Design the impeller for a 12 V, 19 W centrifugal blower that pulls air through the narrow fins of a processor cooler. High pressure matters more than free flow.

Heights are from the blower's foot, on the motor's axis.
- Air enters from below through a 50 mm opening in a floor plate, whose top is at 0.5 mm.
- Ceiling at 12.5 mm; the scroll's nearest wall is 34 mm from the axis.
- The motor's rotor is a steel cup, 31 mm in diameter and 7.8 mm high, closed end down at 2 mm. That end is 0.8 mm thick and has six 2.8 mm holes on a 9 mm radius.
- Clockwise from above, up to 7,000 rpm, continuous, in air up to 65 °C.
- The motor inside the cup needs some air.
- Any plastic must meet UL 94 V-0. 30,000 a year.

Pressure at a limited speed asks for the largest diameter and forward-curved blades. At 65 mm the tips run at π x 0.065 x 7,000 / 60 = 23.8 m/s, and ρu² in 65 °C air is about 590 Pa. There are 31 blades, 1.3 mm thick at the root. They hang from a back plate, and a rim ties their lower ends. The wheel clears the floor by 0.5 mm and the ceiling by 0.8 mm.

It is moulded in glass-filled PBT, V-0, without slides. The back plate is 59.8 mm in diameter and the rim's bore 61 mm, so the core that forms the blades pulls straight out past the rim. The blade tips outside that core draw the other way.

The hub slips over the rotor's cup with 0.15 mm for epoxy, and six small ribs centre it while that sets. Three pegs fill every other hole of the cup and carry the torque; three holes in the hub meet the rest and vent the motor.

The part in CadQuery (millimetres):

```python
"""Impeller."""

from math import cos, radians, sin
import cadquery as cq

BLOWER_H = 15
TOP_T = 2.5
INSIDE_R = 0.6
PLATE_T = 0.5
CEILING = BLOWER_H - TOP_T
ROTOR_D = 31
ROTOR_Z = 2
CUP_T = 0.8
BOND = 0.15  # gaps for epoxy
PEGS, PEG_AT, PEG_D, CUP_HOLE = 3, 9, 2.4, 2.8  # the impeller's drive pegs fill every other hole of the rotor's cup; the rest vent the motor
IMPELLER_D, IMPELLER_T, TIP_GAP, BACK_GAP, RIM_BORE, BACK_D = 65, 1.2, 0.5, 0.8, 61, 59.8
BLADES, BLADE_T, BLADE_TIP_T, BLADE_DRAFT = 31, 1.3, 1.05, 0.75
BLADE = [(0, 22.5), (2.5, 27), (-3, 31.8)]  # forward-curved, turning clockwise
HUB_T, HUB_HOLE, SEAT_H, SEAT_RIBS, SEAT_RIB_W = 1.4, 6, 5, 6, 1.5
BLADE_Z = PLATE_T + TIP_GAP
RIM_Z, BACK_Z = BLADE_Z + IMPELLER_T, CEILING - BACK_GAP - IMPELLER_T


def polar(angle, radius):
    return radius * cos(radians(angle)), radius * sin(radians(angle))


def blade_room():
    """What the mould's core forms: a disc for the rim, and a cone above it. The blades' tips outside the cone draw the other way."""
    return (
        cq.Workplane("XZ")
        .polyline([(0, 0), (IMPELLER_D, 0), (IMPELLER_D, RIM_Z), (RIM_BORE / 2 - 0.1, RIM_Z),
                   (BACK_D / 2, BACK_Z + IMPELLER_T), (0, BACK_Z + IMPELLER_T)])
        .close()
        .revolve(360, (0, 0, 0), (0, 1, 0))
    )


def blades(z, thickness, height):
    start, middle, end = [polar(*place) for place in BLADE]
    blade = (
        cq.Workplane("XY", origin=(0, 0, z))
        .moveTo(*start)
        .threePointArc(middle, end)
        .offset2D(thickness / 2)
        .extrude(height, taper=BLADE_DRAFT)
        .val()
    )
    return cq.Workplane("XY").polarArray(0, 0, 360, BLADES).eachpoint(lambda place: blade.moved(place))


seat, floor, top = ROTOR_D / 2 + BOND, ROTOR_Z - IMPELLER_T, BACK_Z + IMPELLER_T

# hub, back plate and rim
section = (
    cq.Sketch()
    .polygon([(HUB_HOLE / 2, floor), (seat + HUB_T, floor), (seat + HUB_T + 0.2, BACK_Z), (IMPELLER_D / 2, BACK_Z), (IMPELLER_D / 2, top),
              (seat + 0.4, top), (seat + 0.25, ROTOR_Z + SEAT_H), (seat, ROTOR_Z + SEAT_H), (seat, ROTOR_Z), (HUB_HOLE / 2, ROTOR_Z),
              (HUB_HOLE / 2, floor)])
    .vertices(
        cq.selectors.NearestToPointSelector((seat + HUB_T, floor, 0))
        + cq.selectors.NearestToPointSelector((seat + HUB_T + 0.2, BACK_Z, 0))
    )
    .fillet(2 * INSIDE_R)
    .reset()
)
rim = cq.Workplane("XY", origin=(0, 0, BLADE_Z)).circle(IMPELLER_D / 2).circle(RIM_BORE / 2).extrude(IMPELLER_T)
impeller = (
    cq.Workplane("XZ")
    .placeSketch(section)
    .revolve(360, (0, 0, 0), (0, 1, 0))
    .union(rim)
    .union(blades(BACK_Z, BLADE_T, BLADE_Z - BACK_Z))
    .intersect(blade_room())
    .union(blades(RIM_Z, BLADE_TIP_T, top - RIM_Z))
)

rotor_plane = cq.Workplane("XY", origin=(0, 0, ROTOR_Z))
ribs = (  # they centre the rotor's cup while the epoxy sets
    cq.Workplane("XY", origin=(0, 0, ROTOR_Z))
    .polarArray(seat, 0, 360, SEAT_RIBS)
    .box(2 * BOND, SEAT_RIB_W, SEAT_H / 2, centered=(True, True, False))
)
pegs = (
    cq.Workplane("XY", origin=(0, 0, ROTOR_Z))
    .polarArray(PEG_AT, 0, 360, PEGS)
    .circle(PEG_D / 2)
    .extrude(CUP_T)
)
impeller = (
    impeller.union(ribs)
    .union(pegs)
    .copyWorkplane(rotor_plane)
    .polarArray(PEG_AT, 180 / PEGS, 360, PEGS)
    .hole(CUP_HOLE)
)

result = impeller
```
